- Moves back under air to pull two gripper fingers shut; a spring returns it 3.2 mm forward. 180 cycles a minute, greased.
- Datum: inner face of the rear cap, piston fully back.
- Cylinder 16 mm; a second piston with a 9 mm bore slides on this one's rod.
- Cross pin, 2.47 mm, at 34.1 mm. It carries two finger arms with rollers, together 4.9 mm thick. Its head is 3.7 mm across; an E-clip, 4.5 mm across, holds the other end, 8.2 mm from the head's underside.
- Fully forward, this piston stops against the second one's rear face at 13.4 mm. Air enters there through a 1.5 mm hole centred at 12.6 mm and must still reach both.
- Spring 6.7 mm outside, its front end at 17.9 mm.
- Carries: U-cups 16 x 13 x 2 and 9 x 6 x 2; magnet ring 15.6 x 12.6 x 2.5; bumper 10.2 mm across with an 11.1 x 0.8 bead, 1 mm proud.
- Load: 82 N from air; pin shocks estimated up to 420 N.
- 4,000 a year.

Head, rod and fork are one piece, turned from 6061-T6 bar. The fork is milled, the edges are tumbled so they can't nick a seal, and the whole is hard anodised to slide.

The head is 15.9 mm and the rod 8.9 mm, 0.1 mm under their bores. An 11 mm stop stands 1.6 mm ahead of the head, so a ring of room stays open at the air hole when the pistons meet.

The spring sits in a 7 mm hole, 17 mm deep. It has to end there: the rod seal's groove is only 6 mm across and starts 1.2 mm further on.

The fork's slot is 5.1 mm wide for the 4.9 mm pair of arms. Its cheeks are 1.45 mm thick at the pin, between spot face and slot. Their holes stay at 2.5 mm, because shocks are estimated to give 130 to 160 MPa there, close to the fatigue limit. A life test has to confirm it.

The model, in FreeCAD:

```python
"""Piston A. Piston, rod and fork in one, along z; the centre pin lies along x.

z = 0 is the piston's rear face. Fully back, it stands 0.9 mm ahead of the rear cap's inner face, the brief's datum."""

import FreeCAD as App
import Part
from FreeCAD import Vector

BORE = 16  # H9, honed, and polished to Ra 0.4 after anodising
LEAD = 0.3  # chamfer wherever one piece is put into another
PIN_D = 2.5
PIN_SEAT_D = 4
SLIDE_PLAY = 0.1  # half of it is taken up by the anodic coats
PISTON_D = BORE - SLIDE_PLAY
ROD_BORE = 9
ROD_D, ROD_EDGE = ROD_BORE - SLIDE_PLAY, 0.5
HEAD_L, LAND = 7.6, 0.8
MAGNET_BORE = 12.6
MAGNET_GROOVE_W = 2.6
SEAL_W = 1.5
SEAL_GROOVE_W = 2.3
SEAL_GROOVE_D = BORE - 2 * SEAL_W
ROD_GROOVE_D, ROD_SEAL_AT = ROD_BORE - 2 * SEAL_W, 18.2
STOP_D, STOP_L = 11, 1.6  # meets the second piston when the fingers are open
SPRING_HOLE_D, SPRING_HOLE_L = 7, 17
BUMPER_SUNK = 1.8
LIP_D, UNDERCUT_D, UNDERCUT_W = 10.4, 11.2, 1
PIN_AT, FORK_NOSE, FORK_W, FORK_L = 33.2, 3.4, 5.1, 9
CLIP_FLAT, CLIP_FLAT_W = 4, 5
SEAL_A_AT = LAND + MAGNET_GROOVE_W + LAND
ROD_END = PIN_AT + FORK_NOSE
X_AXIS = Vector(1, 0, 0)


def face_of(points):
    return Part.Face(Part.makePolygon(points + points[:1]))


def turned(points):
    """A solid of revolution about z, from a half section of (radius, z)."""
    section = face_of([Vector(0, radius, z) for radius, z in points])
    return section.revolve(Vector(0, 0, 0), Vector(0, 0, 1), 360)


def ring_groove(outer, root, start, width):
    """The four corners of a groove in a half section."""
    return [(outer / 2, start), (root / 2, start), (root / 2, start + width), (outer / 2, start + width)]


r, e, rod = PISTON_D / 2, LEAD, ROD_D / 2
piston = turned([(0, 0), (r - e, 0), (r, e), *ring_groove(PISTON_D, MAGNET_BORE, LAND, MAGNET_GROOVE_W),
                 *ring_groove(PISTON_D, SEAL_GROOVE_D, SEAL_A_AT, SEAL_GROOVE_W), (r, HEAD_L - e), (r - e, HEAD_L),
                 (STOP_D / 2, HEAD_L), (STOP_D / 2, HEAD_L + STOP_L), (rod, HEAD_L + STOP_L),
                 *ring_groove(ROD_D, ROD_GROOVE_D, ROD_SEAL_AT, SEAL_GROOVE_W),
                 (rod, ROD_END - ROD_EDGE), (rod - ROD_EDGE, ROD_END), (0, ROD_END)])
piston = piston.cut(turned([(0, 0), (LIP_D / 2 + LEAD, 0), (LIP_D / 2, LEAD),
                            *ring_groove(LIP_D, UNDERCUT_D, BUMPER_SUNK - UNDERCUT_W, UNDERCUT_W)[:3],
                            (0, BUMPER_SUNK)]))
piston = piston.cut(Part.makeCylinder(SPRING_HOLE_D / 2, SPRING_HOLE_L))

# the fork's slot, flared at its mouth
half = FORK_W / 2
slot = face_of([Vector(x, -ROD_D, z) for x, z in [
    (-half, ROD_END - FORK_L), (half, ROD_END - FORK_L), (half, ROD_END - LEAD), (half + 2 * LEAD, ROD_END + LEAD),
    (-half - 2 * LEAD, ROD_END + LEAD), (-half, ROD_END - LEAD)]])
piston = piston.cut(slot.extrude(Vector(0, 2 * ROD_D, 0)))

# the pin's hole, with its seat and countersink on the +x side
piston = piston.cut(Part.makeCylinder(PIN_D / 2, 2 * ROD_D, Vector(-ROD_D, 0, PIN_AT), X_AXIS))
piston = piston.cut(Part.makeCylinder(PIN_SEAT_D / 2, rod, Vector(CLIP_FLAT, 0, PIN_AT), X_AXIS))
sink = PIN_D / 2 + LEAD
piston = piston.cut(Part.makeCone(0, sink, sink, Vector(CLIP_FLAT - sink, 0, PIN_AT), X_AXIS))

# the clip's flat on the -x side
piston = piston.cut(Part.makeBox(rod, ROD_D, CLIP_FLAT_W,
                                 Vector(-CLIP_FLAT - rod, -ROD_D / 2, PIN_AT - CLIP_FLAT_W / 2)))

result = piston.removeSplitter()
Part.show(result)
```
